A small control box rides on a crane's column and needs a top. The sheet shell below is 160 mm wide and 118 mm deep. Its front cover, on a gasket, ends 122 mm from the back wall. Along the top the gasket bears on a separate lip, 14 mm high, welded to the shell and to the underside of the top.

Measured from the middle of the back wall, x across and y forward, two things mount on the top:
- an emergency stop button for a 22.5 mm panel hole at (35, 80), with a 36 mm square contact block underneath;
- an M8 aerial at (-50, 70), held by a nut inside.

The button gets struck by gloved hands. Rain falls on the box all day, and the gasket should not stand in running water. We build 60 a year.

Rain settles the outline. The roof is 126 mm deep, so it stands 4 mm in front of the cover and drips clear of the gasket joint. It is 166 mm wide, 3 mm over the shell on each side, which gives the weld a ledge to lie on.

It is flat 2 mm DC01, laser-cut, with 4 mm corner radii so that hands do not catch. No bends are needed, since the shell stiffens three edges and the gasket's lip the fourth. The button has its standard 22.5 mm hole. The aerial's hole is 8.3 mm, a close clearance that its nut and shoulder cover. Welding to the shell comes before paint, and the fittings go in last, the aerial's nut and the contact block through the open front.

CAD program (build123d, mm):

```python
"""Control box roof, drawn upside down: z = 0 is its upper face, and z points down into the box.

x runs to the right as seen from the front, y forward from the back wall's outer face."""

from collections import namedtuple
from build123d import *

Case = namedtuple("Case", "w h d board")
CONTROL_BOX = Case(160, 226, 118, (0, 28))
CASE_T = 2
CASE_LAND = 3
CASE_EAVE = 8
BUTTON_HOLE = 22.5
BOX_BUTTON = (35, 80)
BOX_AERIAL = (-50, 70)
AERIAL_THREAD = 8


def pierce(places, diameter):
    """Round holes in the sketch that is open."""
    with Locations(*places):
        Circle(diameter / 2, mode=Mode.SUBTRACT)


case = CONTROL_BOX
holes = [([BOX_BUTTON], BUTTON_HOLE), ([BOX_AERIAL], AERIAL_THREAD + 0.3)]

with BuildPart() as part:
    with BuildSketch():
        with Locations((0, (case.d + CASE_EAVE) / 2)):
            RectangleRounded(case.w + 2 * CASE_LAND, case.d + CASE_EAVE, 4)
        for places, diameter in holes:
            pierce(places, diameter)
    extrude(amount=CASE_T)

result = part.part
```
